- Hard face at the joint between a foam wing and a foam pod: one on each wing's root and one on each side of the pod. 12,000 a year.
- Datum, mm: s aft from the wing's leading edge, h up from its flat underside.
- Wing section there: 212 long; 9 high at the nose, 27 at s 69, 18.5 at s 146, then straight to 3.2 at the trailing edge.
- Joiner tube Ø12 slides through at s 68, h 10.2. In the wing it runs in a tube Ø14, which ends against the rib.
- Rear pin Ø6 at s 160, h 7.2, in a tube Ø8.
- Lug 18 × 3 at s 138, h 6.5.
- Connector body 22 × 9 at s 99, h 10, held by a frame behind the rib; needs 0.3 of float.
- Load: 59 N of lift through the joint in a 3 g turn. Wings go on and off at every hire.

Foam would wear oval round a tube that slides in and out at every hire. A rib of 1.5 mm birch plywood takes that wear. If the joiner carries all the lift, it bears on the rib with 59 / (12 × 1.5) = 3.3 MPa, which is light for birch.

The joiner's hole is 12.2 mm and the pin's 6.2 mm. Both are smaller than the tubes behind them, so the rib also stops those tubes from creeping inward. The connector's window, 22.6 × 9.6 mm, gives the 0.3 mm of float on every side, and the lug's slot has 0.4 mm.

The outline is the wing section at 95% of its height, starting 0.6 mm in and ending about 5 mm short of the trailing edge. The rib therefore stays inside the foam's edge, except over the rear quarter, where its top stands up to 0.5 mm proud.

Every cut goes straight through, so one shape serves all four places.

The part in FreeCAD (millimetres):

```python
"""Root rib."""

import FreeCAD as App
import Part
from FreeCAD import Vector

CHORD = 212
EDGE = 3.2
RAMP_S, RAMP_H = 146, 18.5  # behind this station the upper face is plane
RAMP = (RAMP_H - EDGE) / (CHORD - RAMP_S)
RIB_T = 1.5
ROOT_FOIL = (0, 9, 30.5, 0, 0)  # leading edge, its height, crown, rise of the belly, rise of the trailing edge
SPAR_S = 68
SPAR_H = 10.2
JOINER_D = 12
PIN_S = 160
PIN_H = 7.2
PIN_D = 6
LUG_S = 138
LUG_H = 5
LUG_W = 18
LUG_T = 3
LUG_PLAY = 0.4
WINDOW_S, WINDOW_H = (86, 112), (4, 16)  # cable way through the roots
MPX = (22, 9)
MPX_FLOAT = 0.3


def foil_curves(nose_s, nose_h, crown, belly, lift):
    """Bezier points of a wing section: upper nose, ramp, trailing edge, underside, lower nose."""
    run, chin = RAMP_S - nose_s, 0.14 * (RAMP_S - nose_s)
    nose, ramp, keel = (nose_s, nose_h), (RAMP_S, RAMP_H + lift), (nose_s + chin, belly)
    return [[nose, (nose_s, nose_h + 0.069 * run), (nose_s + 0.2 * run, crown), (RAMP_S - 0.4 * run, RAMP_H + lift + 0.4 * run * RAMP), ramp],
            [ramp, (CHORD, EDGE + lift)], [(CHORD, EDGE + lift), (CHORD, lift)],
            [(CHORD, lift), ((nose_s + CHORD) / 2, 0.8 * belly), keel],
            [keel, (nose_s + 0.35 * chin, belly), (nose_s, belly + 0.3 * (nose_h - belly)), nose]]


def middle(pair):
    return sum(pair) / 2


def block(s, h, width, height):
    """Box through the rib, centred on station s and height h."""
    return Part.makeBox(width, height, RIB_T + 2, Vector(s - width / 2, h - height / 2, -1))


def root_holes(play, window):
    """Joiner, connector, lug and rear pin, as they pass the wing's root."""
    joiner = Part.makeCylinder(JOINER_D / 2 + play, RIB_T + 2, Vector(SPAR_S, SPAR_H, -1))
    pin = Part.makeCylinder(PIN_D / 2 + play, RIB_T + 2, Vector(PIN_S, PIN_H, -1))
    connector = block(middle(WINDOW_S), middle(WINDOW_H), *window)
    connector = connector.makeFillet(1, [e for e in connector.Edges if e.BoundBox.ZLength > RIB_T])
    lug = block(LUG_S, LUG_H + LUG_T / 2, LUG_W + 2 * LUG_PLAY, LUG_T + 2 * LUG_PLAY)
    return [joiner, pin, connector, lug]


def shrink(points):
    return [Vector(0.6 + s, 0.6 + h * 0.95, 0) for s, h in points]


def bezier(points):
    curve = Part.BezierCurve()
    curve.setPoles(points)
    return curve.toBSpline()


upper, ramp, _, _, lower = foil_curves(*ROOT_FOIL)
end = CHORD - 6
end_h = EDGE + (CHORD - end) * RAMP

# one smooth curve from the keel around the nose to the ramp
nose = bezier(shrink(lower))
nose.join(bezier(shrink(upper)))
back = Part.makePolygon(shrink([ramp[0], (end, end_h), (end, 0), lower[0]]))
outline = Part.Wire([nose.toShape()] + back.Edges)

rib = Part.Face(outline).extrude(Vector(0, 0, RIB_T))
for hole in root_holes(0.1, [size + 2 * MPX_FLOAT for size in MPX]):
    rib = rib.cut(hole)

result = rib
Part.show(result)
```
